A hung busway duct, 400 mm long, is closed above and below by the same piece, 4,000 a year. Measured from the centre of the seat plane, it lies on two flat wall flanges that run from 52.5 to 72 mm either side, and is held by M5 bolts into fixed nuts at x = ±147, y = ±63; the bolt tips reach 12 mm below its outer face and must not catch a hand. Covers of the neighbouring joints bolt on at x = ±182, y = ±63, with M5 bolts that may sit 2 mm off sideways, insulating supports inside come to 3.5 mm from the seat plane, and the lower piece rests on two strut hangers with a section of about 10 kg. The bars inside are at 690 V, so the piece must be earthed to the walls through its bolts.

The piece has to span 105 mm between the walls and carry 10 kg on two hangers without drumming or sagging. I use 1.5 mm galvanised DX51D, cut by laser and bent on a brake, then powder-coated with the bolt seats masked. There the bolt heads press on bare zinc and earth the piece to the walls; a coat under them would insulate it.

Two troughs, 3 mm deep with floors 22 wide, stiffen the flat. They dip between the walls and stay 0.5 mm off the supports. The sides turn down as 14 mm lips, which cover the bolt tips at 12 and leave 1.5 mm beside the flange edges, for an overall width of 150.

The four bolt holes are 6.5 mm for M5, because the nuts can't move and the bends scatter. At x = ±182 there are slots of 5.5 x 11 across the duct, which let the joint covers' bolts find their place. The lip corners are rounded by 1 mm for the hands that lift it off.

The model, in OpenSCAD:

```openscad
// Cover. Top or bottom cover. Outer face on z = 0, lips toward -z.

$fn = 96;

SHEET = 1.5;
BEND_R = 1.5;
CORNER_R = 1;  // on the corners that a hand meets
LENGTH = 400;
WIDTH = 150;
M5_CLEAR = 5.5;
LIP = 14;
TROUGH_Y = 29;
TROUGH_FLOOR = 22;
TROUGH_DEPTH = 3;
TROUGH_ANGLE = 15;
COVER_BOLT_X = 147;
COVER_BOLT_Y = 63;
COVER_HOLE = 6.5;  // wide, for the scatter of the bends between the fixed nuts
SLOT_X = 182;  // for the M5 bolts of the joint covers
SLOT_LENGTH = 11;
TROUGH_FLANK = TROUGH_DEPTH / tan(TROUGH_ANGLE);
eps = 0.01;

// Rounds the outer and the inner corners of a profile.
module rounded(outer, inner) {
    offset(r = outer) offset(delta = -outer)
        offset(r = -inner) offset(delta = inner)
            children();
}

// Area under the middle line of the sheet, open past the ends of the lips.
module under_cover_line() {
    edge = (WIDTH - SHEET) / 2;
    top = -SHEET / 2;
    floor_y = TROUGH_FLOOR / 2;
    mouth = floor_y + TROUGH_FLANK;
    trough = [
        [-mouth, top],
        [-floor_y, top - TROUGH_DEPTH],
        [floor_y, top - TROUGH_DEPTH],
        [mouth, top]
    ];
    troughs = [for (middle = [-TROUGH_Y, TROUGH_Y], p = trough) [middle + p[0], p[1]]];
    polygon(concat(
        [[-edge, -2 * LIP], [-edge, top]],
        troughs,
        [[edge, top], [edge, -2 * LIP]]
    ));
}

// Section of the bent sheet: lip, two troughs, lip.
module section() {
    difference() {
        rounded(BEND_R + SHEET, BEND_R)
            offset(delta = SHEET / 2) under_cover_line();
        rounded(BEND_R, BEND_R + SHEET)
            offset(delta = -SHEET / 2) under_cover_line();
        translate([-WIDTH, -3 * LIP]) square([2 * WIDTH, 2 * LIP]);
    }
}

// Side view, with the lower corners of the lips rounded.
module side() {
    hull() {
        translate([-LENGTH / 2, CORNER_R - LIP])
            square([LENGTH, LIP - CORNER_R + eps]);
        for (x = [-1, 1])
            translate([x * (LENGTH / 2 - CORNER_R), CORNER_R - LIP])
                circle(CORNER_R);
    }
}

module slot(length, width) {
    hull()
        for (y = [-1, 1])
            translate([0, y * (length - width) / 2]) circle(d = width);
}

module cover() {
    difference() {
        intersection() {
            rotate([90, 0, 90])
                linear_extrude(LENGTH + 2, center = true) section();
            rotate([90, 0, 0])
                linear_extrude(WIDTH + 2, center = true) side();
        }
        translate([0, 0, -SHEET - eps])
            linear_extrude(SHEET + 2 * eps)
                for (x = [-1, 1], y = [-1, 1]) {
                    translate([x * COVER_BOLT_X, y * COVER_BOLT_Y])
                        circle(d = COVER_HOLE);
                    translate([x * SLOT_X, y * COVER_BOLT_Y])
                        slot(SLOT_LENGTH, M5_CLEAR);
                }
    }
}

cover();
```
